- Function: guides the plunger of a small air-displacement pipette and keeps its seal in place. The seal is a wearing part, so a technician must reach it quickly.
- Datum: the top face of an 8.5 mm wide block, on the plunger's axis.
- Bore in the block: 6.4 mm, 9 mm deep. On its floor lies an O-ring, 4.5 x 1, which needs a space about 1.4 mm high.
- The block has an M3 thread, 6 deep, 7.6 mm to one side of the axis. A turning 4 mm screw stands on that same side, 15 mm from the axis.
- Plunger: ground stainless steel, 4.7 mm, stroke 73 mm at up to 29 mm/s. The screw drives it with up to 45 N.
- In work, the driving yoke comes down to 4 mm above the datum. Neighbouring pipettes leave no room beyond the block's width.
- 3,200 a year.

The plunger is pushed from 15 mm to one side, so it tries to tilt: at most 45 x 15 = 675 N mm. A long guide keeps the side forces low. The bore runs through flange and boss, 10.6 mm in all, which gives about 64 N at each end.

Phosphor bronze runs well on ground stainless steel. The part is milled from bar and reamed to 4.75, which leaves 0.05 of play. The 6.35 mm boss locates in the block's bore and reaches 7.6 down, leaving the O-ring its 1.4 mm.

One countersunk M3 screw holds the flange. With it out and the plunger withdrawn, the seal can be changed. The flange is 3 thick, 1 mm below the yoke, and 8 wide, inside the block's width. It ends 11.6 from the axis, 1.4 short of the turning screw.

The model, in build123d:

```python
"""Gland."""

import math
from functools import cache
from build123d import *

PLUNGER_D = 4.7
GLAND_LONG, GLAND_EAR, GLAND_SCREW, SEAL_BORE = 7.6, 3, (-7.6, 0), 6.4
WAY = {"x": Vector(1, 0, 0), "y": Vector(0, 1, 0), "z": Vector(0, 0, 1)}
CLEAR = {2: 2.4, 2.5: 2.9, 3: 3.4, 4: 4.5, 5: 5.5, 6: 6.6, 10: 11}
CUT = Mode.SUBTRACT
CENTRE = [(0, 0)]


def plane(axis, level):
    """The sketch plane across an axis. Sketches are drawn in (y, z), (x, z) or (x, y)."""
    return {"x": Plane.YZ.offset(level), "y": Plane.XZ.offset(-level), "z": Plane.XY.offset(level)}[axis]


def point(axis, level, spot):
    return plane(axis, level).from_local_coords(spot)


def facing(axis, way, level, spot):
    """The place that turns a piece's z along an axis, forward (1) or back (-1)."""
    return Plane(point(axis, level, spot), x_dir=WAY["y" if axis == "x" else "x"], z_dir=WAY[axis] * way).location


def outline(*corners):
    """A sketch through corners (u, v), or (u, v, radius) where one is rounded."""
    if sum(a[0] * b[1] - b[0] * a[1] for a, b in zip(corners, corners[1:] + corners[:1])) < 0:
        corners = corners[::-1]
    turns = []
    for k, corner in enumerate(corners):
        here = Vector(*corner[:2])
        if len(corner) < 3 or not corner[2]:
            turns.append([here])
            continue
        back, on = ((Vector(*corners[j % len(corners)][:2]) - here).normalized() for j in (k - 1, k + 1))
        half, radius = math.radians(back.get_angle(on)) / 2, corner[2]
        lead = radius / math.tan(half)
        turns.append([here + back * lead, here + (back + on).normalized() * (radius / math.sin(half) - radius), here + on * lead])
    edges = []
    for turn, following in zip(turns, turns[1:] + turns[:1]):
        if len(turn) == 3:
            edges.append(Edge.make_three_point_arc(*turn))
        if (following[0] - turn[-1]).length > 1e-6:
            edges.append(Edge.make_line(turn[-1], following[0]))
    return Face(Wire(edges))


def rect(u0, u1, v0, v1, radius=0):
    return outline((u0, v0, radius), (u1, v0, radius), (u1, v1, radius), (u0, v1, radius))


def disc(d, centre=(0, 0)):
    return Face(Wire.make_circle(d / 2, Plane((*centre, 0))))


def pad(axis, start, end, *sketches, mode=Mode.ADD):
    """Extrudes sketches along an axis from one level to another."""
    extrude([plane(axis, start) * s for s in sketches], amount=abs(end - start), dir=WAY[axis] * (end - start), mode=mode)


def sink(axis, start, end, spots, *profile):
    """Holes with a stepped profile of (diameter, depth), from start toward end."""
    corners = [(0, 0), *[(d / 2, depth) for d, depth in profile], (0, profile[-1][1])]
    tool = Solid.revolve(Plane.XZ * outline(*corners), 360, Axis.Z)
    add([facing(axis, math.copysign(1, end - start), start, s) * tool for s in spots], mode=CUT)


def countersink(axis, start, end, size, spots):
    """Through holes for ISO 10642 screws."""
    head, clear = 2.24 * size, CLEAR[size]
    sink(axis, start, end, spots, (head, 0), (clear, (head - clear) / 2), (clear, abs(end - start)))


def seat(axis, start, end, d, spots, lead=0.3):
    """Fitted bores with a lead-in at start."""
    sink(axis, start, end, spots, (d + 2 * lead, 0), (d, lead), (d, abs(end - start)))


@cache
def make_gland():
    """Guides the plunger. One screw holds it, so that the seal under it can be changed.."""
    boss = (SEAL_BORE - 0.05) / 2
    with BuildPart() as part:
        pad("z", 0, GLAND_EAR, rect(GLAND_SCREW[0] - 4, 4, -4, 4, 2))
        pad("z", -GLAND_LONG, 0, disc(2 * boss))
        seat("z", GLAND_EAR, -GLAND_LONG, PLUNGER_D + 0.05, CENTRE)
        countersink("z", GLAND_EAR, 0, 3, [GLAND_SCREW])
    return part.part


result = make_gland()
```
